Torque passes from a worm wheel to an overhung pinion through this part, in the pad drive of a window cleaning robot. With the pinion's lower face as zero, in mm upward, the pinion takes 0 to 7.7, a ball bearing 5 x 11 x 5 lies from 9.4 to 14.4, the worm wheel's hub from 20.7 to 28.7, and a ball bearing 3 x 7 x 3 from 29.4 to 32.4; pinion and wheel both have plain 3.94 bores. A stall brings 0.25 N m, 60 N across the pinion's middle and 25 N across the worm wheel's. The lower end is splashed with detergent, and 120,000 are needed a year.

Splashed detergent calls for stainless steel. The plain bores call for a press fit that carries torque, so both seats are knurled at 4 mm, 0.06 mm over the bores.

The diameters run 4, 5, 5.8, 4 and 3 mm from the pinion up. The 5.8 mm collar stands between the lower bearing and the worm wheel and sets the height of both. The shaft is 32.3 mm long and ends just inside the upper bearing.

The weakest section is the 4 mm seat just above the collar. At worst both side forces bend it with 60 x 8.05 x 10.2 / 19 + 25 x 6.2 x 8.8 / 19 = 331 N mm, or 53 MPa; torsion adds 20 MPa, together about 63 MPa. That is low for this steel.

Such a stepped pin forms from wire in three blows with no chips. Both bearing seats are then ground in one pass, so they share one axis.

CAD program (OpenSCAD, mm):

```openscad
// Pinion shaft.

$fn = 96;

WORM_Z = 38.5;
PINION_Z = 13.8;
PINION_W = 7.7;
WORM_WHEEL_HUB = 8;
LOW_BEARING = [5, 11, 5];  // 685
LOW_BEARING_Z = 23.2;
TOP_BEARING = [3, 7, 3];  // 683
TOP_BEARING_Z = 43.2;
KNURL_D = 4;
COLLAR_D = 5.8;
SHAFT_CHAMFER = 0.3;

// Upper end of each step of the pinion shaft, from the pinion's underside.
pinion_top = PINION_W;
low_bearing_top = LOW_BEARING_Z + LOW_BEARING[2] - PINION_Z;
collar_top = WORM_Z - WORM_WHEEL_HUB / 2 - PINION_Z;
worm_wheel_top = TOP_BEARING_Z - 0.15 - PINION_Z;
shaft_top = TOP_BEARING_Z + TOP_BEARING[2] - 0.1 - PINION_Z;

module shaft() {
    knurl_r = KNURL_D / 2;
    low_r = LOW_BEARING[0] / 2;
    collar_r = COLLAR_D / 2;
    top_r = TOP_BEARING[0] / 2;
    c = SHAFT_CHAMFER;

    rotate_extrude()
        polygon([
            [0, 0],
            [knurl_r - c, 0],
            [knurl_r, c],
            [knurl_r, pinion_top],
            [low_r - c, pinion_top],
            [low_r, pinion_top + c],
            [low_r, low_bearing_top],
            [collar_r, low_bearing_top],
            [collar_r, collar_top],
            [knurl_r, collar_top],
            [knurl_r, worm_wheel_top],
            [top_r, worm_wheel_top],
            [top_r, shaft_top - c],
            [top_r - c, shaft_top],
            [0, shaft_top]
        ]);
}

shaft();
```
